- Two of these, one on each side, form the upper arm of a small humanoid, from the elbow to the tail of the shoulder servo.
- Datum: elbow axis; x toward the shoulder.
- Elbow: a flat disc 20 mm across with four M2 threads on a 14.6 mm circle, on the x and y axes. On one side it drives with 1.27 N m at stall; on the other it turns freely.
- Shoulder servo's tail: a pad level with the disc, 20 mm wide and starting at x = 17, with 2 mm screws at (20, ±7).
- A cover centres on a 9 mm pilot at the elbow and grips edges 20 mm apart.
- The shoulder joint's own cap turns beyond x = 35; keep clear.
- Volume: 12,000 a year. Used indoors, with frequent falls.

Disc and pad lie level, so the link can be a flat plate with no bends: one stroke of a stamping tool in 1.5 mm 5052-H32.

One plate must take the whole stall torque, since the far side turns freely. The two tail screws are 14 mm apart, so each sees 1.27 / 0.014 = 91 N. The plate is stressed most across the elbow axis, through the 9.2 mm hole and two of the disc's screw holes. There 1,270 N mm at most, on a net second moment of about 548 mm⁴, gives 23 MPa, roughly an eighth of the alloy's yield. Thickness is therefore set by stiffness and falls, not by the motor.

The elbow end is a 10 mm radius that follows the disc, and the sides stay 20 mm apart for the cover's catches. A 9.2 mm hole takes the cover's pilot. The plate ends at x = 23.3, just past the tail screws, well clear of the shoulder's cap.

CAD program (CadQuery, mm):

```python
"""Arm plate."""

import cadquery as cq

LINK = 47  # shin and upper arm, axis to axis
CASE_W = 10
BOLT_R = 7.3
MOUNT_X = 27
MOUNT_Y = 7
MOUNTS = [(MOUNT_X, -MOUNT_Y), (MOUNT_X, MOUNT_Y)]
CLEAR = 2.3
SHEET = 1.5
CHEEK_HOLE = 9.2


def horn_holes(plate):
    """The four holes of a horn."""
    return (
        plate.faces(">Z").workplane(origin=(0, 0, 0))
        .hole(CHEEK_HOLE)
        .polarArray(BOLT_R, 0, 360, 4)
        .hole(2.2)
    )


def link_plate():
    """From the horn of one servo to the tail of the next."""
    plate = (
        cq.Workplane("XY")
        .moveTo(0, -CASE_W)
        .lineTo(23.3, -CASE_W)
        .lineTo(23.3, CASE_W)
        .lineTo(0, CASE_W)
        .threePointArc((-CASE_W, 0), (0, -CASE_W))
        .close()
        .extrude(SHEET)
        .edges("|Z and >X")
        .fillet(3)
    )
    return (
        horn_holes(plate)
        .pushPoints([(LINK - x, y) for x, y in MOUNTS])
        .hole(CLEAR)
    )


result = link_plate()
```
